In the arm latch of a folding drone, a 3 mm rod slides about 1 mm lengthwise through a cross pin in the hand lever, against a stack of disc springs; design the cross pin. The lever's two walls have 7 mm holes in line, with inner faces about 11.7 mm and outer faces about 21.3 mm apart there. The springs are 8 mm across with a 3.2 mm bore, and press on one side of the pin with up to 360 N; on the other side, a 6 mm clip on the rod comes to rest. Seats for both must be 5.5 mm apart, and the pin must turn with the rod as the lever swings. Dust gets in. 900 a year are wanted.

Springs and clip need flat seats, and the lever needs a round bearing, so this is a round pin with two flats in the middle. It is turned from 303 stainless, then milled and cross-drilled.

- The diameter is 6.96 mm, to turn in the 7 mm holes. The length is 18 mm, so each end has about 3 mm in its wall and stays inside the lever's sides.
- The flats are 5.5 mm apart and 9 mm long: longer than the 8 mm springs are wide, yet short of the walls, so the bearing ends stay fully round. Across the pin a flat is only 4.3 mm wide, so the springs overhang it and rest on their inner edge, close round the hole.
- The cross hole is 3.2 mm, which lets the 3 mm rod slide with some dirt about. The rod also keeps the pin from wandering out sideways.

The hole is the weakest section, at about 11.3 mm³. Half the load, 180 N, at 7.4 mm gives 118 MPa, about half the steel's yield.

The part in OpenSCAD (millimetres):

```openscad
// Lever trunnion. The rod slides through it; one flat seats the rod's clip, the other its springs.

$fn = 96;

LEAD_IN = 0.5;
TRUNNION_D = 7;
TRUNNION_LENGTH = 18;
RUNNING_PLAY = 0.04;
TRUNNION_FLATS = 5.5;
TRUNNION_FLAT_W = 9;
TRUNNION_HOLE = 3.2;

// The cross pin at an end of the toggle's rod.
module trunnion(d, hole) {
    r = (d - RUNNING_PLAY) / 2;
    h = TRUNNION_LENGTH / 2;

    difference() {
        rotate_extrude()
            polygon([
                [0, -h],
                [r - LEAD_IN, -h],
                [r, -h + LEAD_IN],
                [r, h - LEAD_IN],
                [r - LEAD_IN, h],
                [0, h]
            ]);
        rotate([0, 90, 0])
            cylinder(h = 2 * d, d = hole, center = true);
    }
}

difference() {
    trunnion(TRUNNION_D, TRUNNION_HOLE);
    for (side = [-1, 1])
        translate([side * (TRUNNION_FLATS + TRUNNION_D) / 2, 0, 0])
            cube([TRUNNION_D, TRUNNION_D, TRUNNION_FLAT_W], center = true);
}
```
